The finger forks of a prosthetic hand are printed in PETG, and a steel pivot sleeve, 3.97 mm in diameter, passes through both cheeks. The plastic round it needs protection: in an overload one cheek takes up to 340 N across the pivot. Between the fork's inner face and the pivot's head each cheek is 1.9 mm thick. The head is 9.5 mm across and must cover whatever is put there. The sleeve floats but turns mostly with the fork, so little slides in the cheek. Each hand has twelve such places, which makes 600 pieces a year. At four of them, on the side of each finger where its coupling link runs, a side plate of 0.6 mm spring steel is bonded into a recess 0.7 mm deep in the cheek's inner face. It ties this pivot to the finger's next one, and has an 8.5 mm hole round the pivot.

Straight on the plastic, the sleeve would press with 340 / (4 × 1.9) = 45 MPa, more than printed PETG should bear. A wider metal ring is enough to cure that. With 8.5 mm outside, over the 1.7 mm that a 0.2 mm chamfer at the inner end leaves, the pressure falls to 340 / (8.5 × 1.7) = 24 MPa, and the 9.5 mm head still covers the joint. Beside a side plate only 1.2 mm of plastic is left, which alone would bear 340 / (8.5 × 1.2) = 33 MPa. There the much stiffer plate takes most of the load from the ring. The chamfer lies in the plate's hole and can leave 0.4 mm of the plate to bear, so the pressure is no more than 340 / (8.5 × 0.4) = 100 MPa, which is little for steel or aluminium.

Little slides here, so bearing bronze would only add mass. The bush is turned from 6061-T6 bar, and at 600 a year it stays a plain ring that comes off the bar in one run.

The 4 mm bore leaves 0.03 mm on the sleeve's diameter. The outside is 8.47 mm, for a film of adhesive in an 8.5 mm hole. The length equals the cheek's 1.9 mm, so the head bears on metal. One outer edge has a 0.2 mm chamfer to start it in the hole.

The part in FreeCAD (millimetres):

```python
"""Cheek bush. Bonded into each cheek of a knuckle's fork, under the pivot's head. On a finger's link side it also carries the side plate."""

import FreeCAD as App
import Part
from FreeCAD import Vector

PIVOT_D, PIVOT_GRIP = 4, 16.2
FORK_W = 12.4
CHEEK_BUSH_D, CHEEK_BUSH_L, BOND_PLAY = 8.5, (PIVOT_GRIP - FORK_W) / 2, 0.03


def bush(bore, outside, length):
    part = Part.makeCylinder(outside / 2, length)
    top = [e for e in part.Edges if e.CenterOfMass.z > length - 0.001]
    part = part.makeChamfer(0.2, top)
    return part.cut(Part.makeCylinder(bore / 2, length + 2, Vector(0, 0, -1)))


result = bush(PIVOT_D, CHEEK_BUSH_D - BOND_PLAY, CHEEK_BUSH_L)  # bore, outside, length
Part.show(result)
```
